The rear frame of a ride-on screed needs a floor that closes it below and runs on as the driver's footboard. From the king pin's axis, x rearward, the front wall ends at x = 123, and the side plates stand at y = ±402 as far as x = 780. A 100 mm wide beam supports the floor along the centre line to x = 1,200, and a seat post stands at x = 1,160. The tyres' inner faces are at ±492. The driver may put 1 kN on one foot, 280 mm long and centred 200 mm from the middle. A battery strap is screwed down with M6 at (330, −92.5) and (330, −347.5), an M12 drain cock sits at (145, −372), and three hoses up to 16 mm go down near (640, 220). Slurry must run off the footboard. Build rate: 100 a year.

One laser-cut sheet of 5 mm S235 serves as floor and footboard, so there is no joint where the driver steps. It fills the frame's 804 mm width, then narrows to 600 mm, well clear of the tyres. The rear corners are cut off by 40 mm.

Ten drain slots, each 170 × 16 mm, run crosswise at 55 mm pitch. That leaves 39 mm bars pointing at the centre beam, the way the load has to go. A foot 150 mm out from the beam's edge, resting on about five bars, gives 150 N m / (5 × 39 × 5² / 6 mm³) = 185 MPa, below the steel's 235. Lengthwise slots would have cut that path.

A 170 × 110 mm window with rounded corners passes the hoses. The strap's screws get 6.6 mm holes, and the drain cock's hole is tapped M12 in the plate.

The part in FreeCAD (millimetres):

```python
"""Floor."""

import FreeCAD as App
import Part
from FreeCAD import Vector

CLEAR = {3: 3.4, 4: 4.5, 5: 5.5, 6: 6.6, 8: 9, 10: 11, 12: 13.5, 16: 17.5, 20: 22}
SIDES = (-1, 1)  # left, right


def both(size, about=0):
    return (about - size, about + size)


def mirrored(half):
    """A whole outline from the half that has a positive first coordinate."""
    return [*half, *[(-u, v) for u, v in half[::-1]]]


SIDE_Y = 402
WALL_X = 115
WALL_T = 8
FLOOR_T = 5
FLOOR_END = 780
FOOTBOARD_END = 1200
FOOTBOARD_W = 600
COCK_AT = (145, -372)  # it drains the engine's oil
SEAT_X = 1160
FLOOR_HOLE = (640, 220, 170, 110)
BATTERY = (175, 207, 190)
BATTERY_AT = (330, -220)
STRAP_SCREWS = [(0, y) for y in both(BATTERY[1] / 2 + 24)]


def outline(points):
    """A polygon, as thick as the floor."""
    corners = [Vector(x, y, 0) for x, y in points]
    wire = Part.makePolygon(corners + corners[:1])
    return Part.Face(wire).extrude(Vector(0, 0, FLOOR_T))


def holes(points, d):
    return [Part.makeCylinder(d / 2, FLOOR_T, Vector(x, y, 0)) for x, y in points]


def slots(points, length, d):
    """Slots along y, with their overall length."""
    r = d / 2
    h = length / 2 - r
    wire = Part.Wire([
        Part.LineSegment(Vector(r, -h, 0), Vector(r, h, 0)).toShape(),
        Part.Arc(Vector(r, h, 0), Vector(0, h + r, 0), Vector(-r, h, 0)).toShape(),
        Part.LineSegment(Vector(-r, h, 0), Vector(-r, -h, 0)).toShape(),
        Part.Arc(Vector(-r, -h, 0), Vector(0, -h - r, 0), Vector(r, -h, 0)).toShape(),
    ])
    slot = Part.Face(wire).extrude(Vector(0, 0, FLOOR_T))
    return [slot.translated(Vector(x, y, 0)) for x, y in points]


def window(u, v, w, h, radius=20):
    box = Part.makeBox(w, h, FLOOR_T, Vector(u - w / 2, v - h / 2, 0))
    upright = [e for e in box.Edges if e.BoundBox.ZLength > FLOOR_T / 2]
    return box.makeFillet(radius, upright)


def shifted(points, by):
    return [(u + by[0], v + by[1]) for u, v in points]


half = [(SIDE_Y, WALL_X + WALL_T), (SIDE_Y, FLOOR_END), (FOOTBOARD_W / 2, FLOOR_END + 40), (FOOTBOARD_W / 2, FOOTBOARD_END - 40), (FOOTBOARD_W / 2 - 40, FOOTBOARD_END)]
floor = outline([(x, y) for y, x in mirrored(half)])
floor = floor.cut([
    window(*FLOOR_HOLE),
    *holes(shifted(STRAP_SCREWS, BATTERY_AT), CLEAR[6]),
    *holes([COCK_AT], 12),  # tapped M12
    *slots([(x, s * 175) for x in range(845, SEAT_X - 80, 55) for s in SIDES], 170, 16),  # the slurry drains off
])

result = floor
Part.show(result)
```
